Please line the bore of a height carriage that slides on a chromed steel column, 29.94 mm across. The carriage is aluminium, with a 32 H7 bore 38 mm long. It is slit 1.5 mm wide on the +x side, where one screw squeezes it to lock the height.

On the -x side a round-ended key, 10 wide and 22 long at mid-height, passes from the carriage into a groove in the column. Its centre sits 0.045 mm towards -y.

The head on its arm puts 9 N m on the carriage while a handwheel moves it, over 210 mm of travel, greased, a few times a day. The lining must neither turn nor creep out. One per machine, 200 machines a year.

Aluminium on chrome would gall under an edge load, so the column runs on phosphor bronze. The bores leave a wall of 1 mm, which suits a part that has to flex.

The load is light. Taking the couple over two thirds of the length, 9 N m makes 9,000 / 25 = 360 N. The arm reaches out towards +x, so the upper half of the bush bears on the column's -x side, where the groove leaves about 20 of the 30 mm. Spread over 19 x 20 mm, that is 0.95 MPa on average.

I turn outside and bore in one chucking from cored bar, so the thin wall comes out even. The bush is as long as the carriage, 38 mm, to use all the guiding length there is. A window for the key is milled through the wall; the key then also stops the bush turning or sliding out, without glue or a flange.

Last comes a 1.5 mm slit in line with the carriage's. Without it the ring would resist the clamp screw. Small chamfers of 0.3 mm at the bore let it start onto the column.

The part in CadQuery (millimetres):

```python
"""Carriage bush. Lines the carriage's bore and closes with its clamp; the guide key keeps it in place."""

import cadquery as cq

SMALL_LEAD_IN = 0.3
COLUMN_D = 30
SLIT = 1.5
CARRIAGE_HALF = 19
GUIDE_KEY_W, GUIDE_KEY_H, GUIDE_KEY_L = 10, 8, 22  # parallel key DIN 6885 A 10 x 8 x 22
KEYWAY_W = GUIDE_KEY_W + 0.1
GIB_PLAY = 0.01
KEY_FLANK = (KEYWAY_W - GIB_PLAY) / 2
GUIDE_KEY_Y = GUIDE_KEY_W / 2 - KEY_FLANK
CARRIAGE_BLOCK = ((-20, 29), (-20, 45), (-CARRIAGE_HALF, CARRIAGE_HALF))
BUSH_D = 32


def key_window_and_slit():
    window = (
        cq.Workplane("YZ", origin=(CARRIAGE_BLOCK[0][0], GUIDE_KEY_Y, 0))
        .slot2D(GUIDE_KEY_L, GUIDE_KEY_W, 90)
        .extrude(GUIDE_KEY_H)
    )
    slit = cq.Workplane("XY").box(
        CARRIAGE_BLOCK[0][1], SLIT, 2 * CARRIAGE_HALF, centered=(False, True, True)
    )
    return window.union(slit)


bush = (
    cq.Workplane("XY", origin=(0, 0, -CARRIAGE_HALF))
    .circle(BUSH_D / 2)
    .circle(COLUMN_D / 2)
    .extrude(2 * CARRIAGE_HALF)
    .faces("|Z")
    .edges()
    .chamfer(SMALL_LEAD_IN)
    .cut(key_window_and_slit())
)

result = bush
```
